A miniature air cylinder needs a front bearing for its rod, which must also stop the rod at the end of its outward stroke. Positions are measured rearward from the inner face of the front wall, where the part rests.

- Rod: ground stainless steel, 3.96 mm, up to 500 mm/s, greased once for life.
- Seat: anodised aluminium, 5.79 mm across and 2 mm deep, reached through a 6 mm bore. The 0.5 mm next to the wall is not reamed to size.
- The wall has a 4.9 mm recess holding a rod wiper, which this part must shut in.
- Stop: a 45° cone on the rod grows from 3.96 to 4.55 mm. Its large end must halt at 1.975 mm, with a peak force of about 1,000 N.
- A return spring, 4.81 mm inside and 5.65 mm outside, stands at 2 mm and presses with up to 3.8 N.
- 5,000 a year, -10 to 60 °C.

Bearing and stop meet in one piece, so it needs a metal that runs well on greased steel and stands blows. Phosphor bronze does both. It is turned and reamed in one chucking.

The outside is 5.82 mm, 0.03 mm tight in the seat. A 5.6 mm nose, 0.5 mm long, clears the part of the seat that isn't reamed, and a short taper leads into the press fit. Pressing closes the bore, so it is reamed to 4.02 mm and ends near 4.00 mm, which leaves about 0.04 mm of play.

The rear mouth is a 45° countersink that matches the rod's cone. The blow spreads over about 3.7 mm², seen along the axis, some 270 MPa, which an endurance test must confirm. The mouth opens to 4.6 mm: wider than the 4.55 mm cone, yet inside the spring's 4.81 mm, so the last coil stands on the flat face.

The model, in build123d:

```python
"""Guide bush. Origin: the middle of the face that lies on the front wall. The rear mouth leads the rod in and is the seat of its collar."""

from build123d import *

LEAD_L = 0.3
BUSH_SEAT_D, BUSH_L, BUSH_PRESS = 5.8, 2, 0.02  # 0.03 tight once the seat is anodised
BUSH_CLOSURE = 0.02  # the bore is reamed so much over size, and the press fit closes it to the rod's nominal size
BUSH_NOSE_D, BUSH_NOSE_L = 5.6, 0.5  # clears the end of the seat that the reamer doesn't reach
BUSH_CHAMFER, BUSH_MOUTH_D = 0.05, 4.6
ROD_NOMINAL = 4
BUSH_BORE = ROD_NOMINAL + BUSH_CLOSURE


def half_section(points, plane=Plane.XZ):
    """The face that a round feature is revolved from: (radius, place along the axis)."""
    with BuildSketch(plane) as section:
        Polygon(*points, align=None)
    return section.sketch


inner, outer, mouth = BUSH_BORE / 2, (BUSH_SEAT_D + BUSH_PRESS) / 2, BUSH_MOUTH_D / 2
with BuildPart() as bush:
    revolve(half_section([
        (inner + BUSH_CHAMFER, 0), (BUSH_NOSE_D / 2, 0), (BUSH_NOSE_D / 2, BUSH_NOSE_L), (outer, BUSH_NOSE_L + LEAD_L), (outer, BUSH_L),
        (mouth, BUSH_L), (inner, BUSH_L - (mouth - inner)), (inner, BUSH_CHAMFER),
    ]), Axis.Z)

result = bush.part
```
